Please design the body of a small fresh-water jet pump, 200 a year. It leads 9 l/s from the boat's flat bottom to a nozzle behind the transom, and carries the motor: up to 145 N of thrust from the shaft, 1.2 N m.

Datum: shaft axis at the transom's inner face; z aft, y up, in mm.

- Bottom: inner face y −45; M4 screws at x ±47, z −190, −115, −40.
- Grate: 66 × 136, centred at z −123; M3 screws at x ±22, z −181 and −65.
- Transom: 8 thick, hole 66.5.
- Stator: spigot 59.95, from aft; four M5 screws on a 77 circle.
- Impeller: 59.5 across, blades from z −37 to −24.
- Bearing cartridge: spigot 26 × 18, entering at z −176; shaft 8. What passes its seals weeps into a groove round the spigot, 2.65 wide about z −173.5, and must drain down the nose.
- Motor mount: 72 across; two M5 screws from above at x ±29, z −163, its lugs resting at y 0.

A cooling hose takes pressure water. Stay within 52 of the axis sideways, where the flat of the bottom ends.

The water's way bends, so no straight cutter can make it. I cast the body in A356 in a sand mould, on its side round one core. At 200 a year a pattern is affordable and a die is not.

The duct is 57 mm in bore with 6 mm walls. It rises at 37° and turns level on a 95 mm radius. Outer faces have 1.2° of draft to both sides of the parting, and flat machined faces carry nominally 2.5 mm of stock; the barrel and the pilot carry 1.5 mm a side, and the hose boss 1.25 mm.

Milling then gives what must be true:

- the bed, with an 8 × 1.5 mm sealant groove round the intake
- the 60 mm barrel, which leaves the blades 0.25 mm
- a 66 mm pilot, 4 mm long, that centres the transom and gives the stator metal to bear on
- the 26 mm cartridge bore
- two ledges level with the shaft, for the motor mount

A tapped boss behind the impeller feeds the hose. Every other screw hole is blind, so none leads water into the hull. Black anodising protects the casting.

CAD program (CadQuery, mm):

```python
"""Jet body."""

import math
import cadquery as cq

WALL = 3
GLUE = 0.1
BAND_DRAFT = 1.2
JET_Z = 48
BARREL_D, BARREL_L, DUCT_D, DUCT_WALL, DUCT_KNEE, DUCT_SLOPE, DUCT_R = 60, 42, 57, 6, -71, 37, 95
BASE_L, BASE_W, BASE_T, WEB_W, CAST_STOCK = 206, 104, 10, 24, 2.5
CASING_D, CASING_T, CASING_BOLT_R, PILOT_D, PILOT_L = 88, 15, 38.5, 66, 4
BLIND = {3: (6, 7), 4: (6, 7.5), 5: (9.5, 11.5)}  # thread and drill depths: no screw's hole leads from the water into the hull
NOSE_Z, PEDESTAL_D, PEDESTAL_T, BOSS_D, PASSAGE_D = -176, 72, 10, 38, 12
LEDGE = (16, 24)
LEDGE_X = 21
MOUNT_BOLT = (29, 13)
TAP_Z, TAP_Y, TAP_BOSS_D = -16, 46, 14
GRATE_Z = -123
GRATE_SCREW_PITCH = (44, 116)
INTAKE_SCREW_X = 47
INTAKE_SCREW_Z = (-190, -115, -40)
BED_GROOVE, BED_RING = (8, 1.5), (152, 77, 17.5)  # for the sealant: width, depth; length, width and corner radius of its middle line
HOUSING_SPIGOT = (26, 18)
WEEP_SLOT = (5, 2)
WEEP_ANGLE = -65
UP = (0, 0, 1)
DOWN = (0, 0, -1)
SIDES = (-1, 1)  # port, starboard
PITCHES = {3: 0.5, 4: 0.7, 5: 0.8}


def tan(degrees):
    return math.tan(math.radians(degrees))


LEAN = tan(BAND_DRAFT)


def hewn(solid, planes):
    """What is left of a solid behind all the planes."""
    for plane in planes:
        solid = solid.cut(cq.Workplane(plane).rect(1000, 1000).extrude(500))
    return solid


def block(x0, x1, y0, y1, z0, z1):
    return cq.Workplane("XY").box(x1 - x0, y1 - y0, z1 - z0, centered=False).translate((x0, y0, z0))


def blind_threads(places, d):
    depth, drilled = BLIND[d]
    return places.cboreHole(d - PITCHES[d], d, depth, drilled)


BASE_Y = WALL + GLUE - JET_Z  # the bed lies on a film of sealant


def turned(*points):
    """A solid turned about z from (diameter, z) points."""
    return cq.Workplane("XZ").polyline([(d / 2, z) for d, z in points]).close().revolve(360, (0, 0), (0, 1))


def rod(d, z0, z1):
    return cq.Workplane("XY", origin=(0, 0, z0)).circle(d / 2).extrude(z1 - z0)


def duct(d, ahead=145, aft=40):
    """The water's way from under the bottom to behind the transom."""
    y, z = math.sin(math.radians(DUCT_SLOPE)), math.cos(math.radians(DUCT_SLOPE))
    bend = DUCT_R * tan(DUCT_SLOPE / 2)  # from the knee to the ends of its arc
    path = (
        cq.Workplane("YZ")
        .moveTo(-ahead * y, DUCT_KNEE - ahead * z)
        .lineTo(-bend * y, DUCT_KNEE - bend * z)
        .tangentArcPoint((0, DUCT_KNEE + bend), relative=False)
        .lineTo(0, aft)
    )
    start = cq.Plane(origin=(0, -ahead * y, DUCT_KNEE - ahead * z), xDir=(0, z, -y), normal=(0, y, z))
    return cq.Workplane(start).circle(d / 2).sweep(path)


def ridge(at, way):
    """A face of the casting with draft to both sides of the parting, x = 0."""
    return [cq.Plane(origin=at, normal=cq.Vector(way) + cq.Vector(side * LEAN, 0, 0)) for side in SIDES]


def jet_casting():
    """The jet body as the pattern has it: solid, with stock on the faces that are machined."""
    # A pattern maker would run R 3 fillets into its inside corners; they are left sharp
    stock, half = CAST_STOCK, BASE_W / 2
    bottom, aft = ridge((0, BASE_Y - stock - 1, 0), (0, -1, 0)), ridge((0, 0, stock + 1), UP)
    nose, ledge = ridge((0, 0, NOSE_Z - stock), DOWN), ridge((0, stock, 0), (0, 1, 0))
    front_corners = [cq.Plane(origin=(side * half, 0, 10 - BASE_L), normal=(side, 0, -1)) for side in SIDES]
    return (
        hewn(duct(DUCT_D + 2 * DUCT_WALL), [*ridge((0, BASE_Y + 1, 0), (0, -1, 0)), *ridge((0, 0, PILOT_L + stock), UP)])
        .union(hewn(block(-half, half, -60, 0, -BASE_L - 5, 10), [*bottom, *aft, *ridge((0, BASE_Y + BASE_T + 1, 0), (0, 1, 0)), *ridge((0, 0, -BASE_L), DOWN), *front_corners]))
        .union(hewn(rod(CASING_D, -2 * CASING_T, 10), [*aft, *ridge((0, 0, -CASING_T - 1), DOWN)]))
        .union(hewn(rod(PEDESTAL_D, NOSE_Z - 10, NOSE_Z + 20), [*nose, *ledge, *ridge((0, 0, NOSE_Z + PEDESTAL_T), UP)]))
        .union(hewn(rod(PEDESTAL_D, NOSE_Z + 1, NOSE_Z + 40), [*ledge, *ridge((0, -LEDGE[0] - 1, 0), (0, -1, 0)), *ridge((0, 0, NOSE_Z + LEDGE[1]), UP)]))
        .union(hewn(rod(BOSS_D, NOSE_Z - 10, DUCT_KNEE - 20), nose))
        .union(block(-WEB_W / 2, WEB_W / 2, BASE_Y + 1, -BOSS_D / 4, NOSE_Z + 1, -2))  # keel under boss and duct
        .union(cq.Workplane("XZ", origin=(0, TAP_Y + stock / 2, TAP_Z)).circle(TAP_BOSS_D / 2).extrude(TAP_Y - DUCT_D / 2))
    )


def bed_ring(grown):
    length, width, radius = BED_RING
    return (
        cq.Workplane("XZ", origin=(0, BASE_Y, GRATE_Z))
        .rect(width + grown, length + grown)
        .extrude(-BED_GROOVE[1])
        .edges("|Y")
        .fillet(radius + grown / 2)
    )


def weep_slot():
    """Runs down the body's nose from the housing's seat, and is covered by the motor mount."""
    width, depth = WEEP_SLOT
    reach = PEDESTAL_D / 2 + 1 - width / 2
    return (
        cq.Workplane("XY", origin=(0, 0, NOSE_Z))
        .center(reach / 2, 0)
        .slot2D(reach + width, width)
        .extrude(depth)
        .rotate((0, 0, 0), (0, 0, 1), WEEP_ANGLE)
    )


spigot, depth = HOUSING_SPIGOT[0], HOUSING_SPIGOT[1] + 0.5
body = (
    jet_casting()
    .cut(duct(DUCT_D))
    .cut(block(-BASE_W, BASE_W, -100, BASE_Y, -2 * BASE_L, 20))  # the bed
    .cut(bed_ring(BED_GROOVE[0]).cut(bed_ring(-BED_GROOVE[0])))
    .cut(turned((0, PILOT_L), (PILOT_D, PILOT_L), (PILOT_D, 0), (3 * BASE_W, 0), (3 * BASE_W, 20), (0, 20)))  # flange and pilot
    .cut(rod(BARREL_D, PILOT_L - BARREL_L, 20))
    .cut(rod(PEDESTAL_D + 2, -BASE_L - 5, NOSE_Z))  # the nose, and the motor mount's way to it
    .cut(turned((0, NOSE_Z), (spigot + 2, NOSE_Z), (spigot, NOSE_Z + 1), (spigot, NOSE_Z + depth), (PASSAGE_D, NOSE_Z + depth), (PASSAGE_D, DUCT_KNEE - 25), (0, DUCT_KNEE - 25)))
    .cut(weep_slot())
)

tap = cq.Workplane("ZX", origin=(0, TAP_Y, TAP_Z))
body = body.cut(tap.circle(TAP_BOSS_D / 2 + 1).extrude(4))
body = body.copyWorkplane(tap).pushPoints([(0, 0)]).cboreHole(4.2, 5, 7, TAP_Y - DUCT_D / 2 + 2)

for side in SIDES:
    x0, x1 = sorted((side * LEDGE_X, side * BASE_W))
    body = body.cut(block(x0, x1, 0, 2 * CAST_STOCK, NOSE_Z - 5, NOSE_Z + LEDGE[1] + 5))  # the ledges, level with the shaft

flange = cq.Workplane("XY")
ledges = cq.Workplane("ZX", origin=(0, 0, NOSE_Z))
bed = cq.Workplane("XZ", origin=(0, BASE_Y, 0))
grate = cq.Workplane("XZ", origin=(0, BASE_Y, GRATE_Z))
body = blind_threads(body.copyWorkplane(flange).polarArray(CASING_BOLT_R, 45, 360, 4), 5)
body = blind_threads(body.copyWorkplane(ledges).pushPoints([(MOUNT_BOLT[1], i * MOUNT_BOLT[0]) for i in SIDES]), 5)
body = blind_threads(body.copyWorkplane(bed).pushPoints([(i * INTAKE_SCREW_X, z) for i in SIDES for z in INTAKE_SCREW_Z]), 4)
body = blind_threads(body.copyWorkplane(grate).rarray(*GRATE_SCREW_PITCH, 2, 2), 3)

result = body
```
